- Needed: 100,000 covers a year, each closing the encoder's chamber at the back of a servo motor to IP65. Air inside reaches about 95 °C.
- Datum: shaft axis and the motor's mounting face, z rearward.
- Bracket in front: flat face at z 76; spigot 52.3 across to z 80.5, with a 1.5 cord O-ring in a groove of 50.2 floor diameter at z 77.3 to 79.3; M3 threads, 5 deep, at (16, 26.1) and every 90°.
- Inside: board 46 across, top at z 87.5; screw heads to z 89.6 on radius 19.5 at 15°, 135°, 255°; a socket to z 91.7 near x = -10.
- On the +x side, centred at z 90.5: a connector with a 25.6 x 13 foot, a gasket with a 9 x 5 opening, and two 2.2 tapping screws at y = ±10 that enter 6.5. A plug, 8.1 x 3.1 over its key, passes through first.
- Room: 60 mm square, to z 110, less 9 mm circles at (±24.75, ±24.75) for keys.

The cover carries no load but needs a sealed bore, a side window and screw holes. Moulding gives all of these in one shot, and glass-filled PBT stands 95 °C.

The bore is 52.5 across. With the groove's floor at 50.2, the 1.5 cord is squeezed by about 23%. A ramp 0.9 long at the rim presses the ring in gently.

Four M3 x 20 screws run through the shoulders. Their heads sit in notches with floors at z 91.5, which puts the screws' ends 4.5 into the bracket. Inside, the wall bulges round each notch to keep its thickness.

One slide along +x forms the connector's flat seat, the window and two pilot holes, 1.85 across and 7.2 deep. Two bosses behind the seat give those screws their grip and start at z 88.1, above the board.

The roof is 2.2 thick. Blind holes from the rim core out the shoulders, which would otherwise sink. The outside has 0.5° of draft.

The model, in CadQuery:

```python
"""Encoder cover."""

from math import atan2, cos, degrees, hypot, radians, sin, sqrt, tan
import cadquery as cq

size = 60
flat_w, barrel_r, shoulder_r, root_r = 39, 30.5, 1.8, 1.5
bracket_end = 76
body_end = 98.5
cover_draft = 0.5
cover_inset = 0.75
cover_edge_r = 1
lobe_x, lobe_y = 16, 26.1  # a screw in every other shoulder
notch_r = 3.2
cover_notch_z = 91.5
m3_clear = 3.4
cover_bore = 52.5
ramp_h, ramp_l = 0.45, 0.9  # the lead-in that squeezes an O-ring
cover_wall, cover_boss_x, cover_boss_r, core_out_depth = 2.2, 20.3, 2.4, 12
signal_window = (9, 5, 2)
signal_z = 90.5
signal_seat = 28.9
signal_screw_y = 10
signal_w = 25.6
signal_l = 13
pilot_hole_d, pilot_hole_l = 1.85, 7.2


def polar(r, angle):
    return r * cos(radians(angle)), r * sin(radians(angle))


def around(x, y, count):
    """A point and its copies, evenly spaced about the axis."""
    return [polar(hypot(x, y), degrees(atan2(y, x)) + 360 * k / count) for k in range(count)]


cover_screws = around(lobe_x, lobe_y, 4)


def level(z):
    return cq.Workplane("XY", origin=(0, 0, z))


def side(x, z, outward=1):
    """A workplane on the receptacle's flat: its x runs across the motor, its z outward or inward."""
    return cq.Workplane(cq.Plane(origin=(x, 0, z), xDir=(0, 1, 0), normal=(outward, 0, 0)))


def rounded_rect(width, height, radius):
    return cq.Sketch().rect(width, height).vertices().fillet(radius)


def cones(points, z, r1, r2, height):
    """Upright cones standing on the given points."""
    cone = cq.Solid.makeCone(r1, r2, height)
    return level(z).pushPoints(points).eachpoint(lambda loc: cone.moved(loc), True)


def body_section(inset, z):
    """The barrel and its four flats, inset from the 60 mm square."""
    across, flat = size / 2 - inset, flat_w / 2 - inset
    barrel, root, shoulder = barrel_r - inset, root_r + inset, shoulder_r - inset / 2
    # centre of the root fillet, and where it touches the barrel
    root_x, root_y = sqrt((barrel + root) ** 2 - (flat + root) ** 2), flat + root
    touch_x, touch_y = (v * barrel / (barrel + root) for v in (root_x, root_y))

    outline = level(z).moveTo(across, shoulder - flat)
    for c, s in ((1, 0), (0, 1), (-1, 0), (0, -1)):

        def at(x, y):
            return x * c - y * s, x * s + y * c

        outline = (
            outline.lineTo(*at(across, flat - shoulder))
            .tangentArcPoint(at(across - shoulder, flat), relative=False)
            .lineTo(*at(root_x, flat))
            .tangentArcPoint(at(touch_x, touch_y), relative=False)
            .threePointArc(at(*polar(barrel, 45)), at(touch_y, touch_x))
            .tangentArcPoint(at(flat, root_x), relative=False)
            .lineTo(*at(flat, across - shoulder))
            .tangentArcPoint(at(flat - shoulder, across), relative=False)
        )
    return outline.close().val()


def notches(hand, z, depth, draft):
    """Room for a screw's head in every other shoulder, open to the flat, to the corner and to the rear."""
    reach = 12
    return (
        level(z)
        .pushPoints(around(hand * (lobe_x - notch_r + reach / 2), lobe_y - notch_r + reach / 2, 4))
        .placeSketch(rounded_rect(reach, reach, notch_r))
        .extrude(depth, taper=-draft)
    )


def drafted_body(inset, start, end, draft):
    """A length of the body's section, narrowing toward the rear."""
    sections = [body_section(inset + (z - start) * tan(radians(draft)), z) for z in (start, end)]
    return cq.Workplane(obj=cq.Solid.makeLoft(sections, True))


def cover_room():
    """The encoder's chamber, less the thickened wall behind each notch and the receptacle's two bosses."""
    roof = body_end - cover_wall
    bore_r = cover_bore / 2 + 0.02
    room = (
        cq.Workplane("XZ")
        .polyline([
            (0, bracket_end),
            (cover_bore / 2 + ramp_h, bracket_end),
            (bore_r, bracket_end + ramp_l),
            (bore_r - (roof - bracket_end - ramp_l) * tan(radians(cover_draft + 0.1)), roof),
            (0, roof),
        ])
        .close()
        .revolve(360, (0, 0, 0), (0, 1, 0))
        .edges("%CIRCLE and >Z")
        .fillet(1)
    )
    walls = cones(cover_screws, cover_notch_z - cover_wall, notch_r + 1.9, notch_r + 2.1,
                  body_end - cover_notch_z + cover_wall)
    bosses = (
        level(signal_z - cover_boss_r)
        .pushPoints([(cover_boss_x + 4, s * signal_screw_y) for s in (-1, 1)])
        .placeSketch(rounded_rect(8, 2 * cover_boss_r, 0.8))
        .extrude(body_end - signal_z + cover_boss_r, taper=-1)
    )
    return room.cut(walls).cut(bosses)


def cover_side_cuts():
    """Seat, window and pilot holes of the encoder receptacle, formed by one slide."""
    seat = (
        side(signal_seat, signal_z)
        .placeSketch(rounded_rect(signal_w + 0.6, signal_l + 0.6, 1.8))
        .extrude(2)
    )
    window = (
        side(signal_seat, signal_z, -1)
        .placeSketch(rounded_rect(*signal_window))
        .extrude(3.8, taper=1)
    )
    pilots = (
        side(signal_seat, signal_z, -1)
        .pushPoints([(-signal_screw_y, 0), (signal_screw_y, 0)])
        .circle(pilot_hole_d / 2)
        .extrude(pilot_hole_l, taper=0.5)
    )
    return seat.union(window).union(pilots)


def cover_pins():
    """Screw holes in four shoulders, and blind holes that core out the thick places."""
    screws = cones(cover_screws, bracket_end, m3_clear / 2 + 0.05, m3_clear / 2 - 0.1, cover_notch_z - bracket_end)
    deep = cones(around(0.6 - lobe_x, lobe_y - 0.5, 4), bracket_end, 1.9, 1.7, body_end - cover_wall - bracket_end)
    shallow = cones([p for s in (-1, 1) for p in around(s * (lobe_x - 5), lobe_y + 0.3, 4)],
                    bracket_end, 1.25, 1.1, core_out_depth)
    return screws.add(deep).add(shallow)


cover = (
    drafted_body(cover_inset, bracket_end, body_end, cover_draft)
    .faces(">Z")
    .edges()
    .fillet(cover_edge_r)
    .cut(notches(1, cover_notch_z, body_end - cover_notch_z + 1, 1))
    .cut(cover_room())
    .cut(cover_pins())
    .cut(cover_side_cuts())
)

result = cover
```
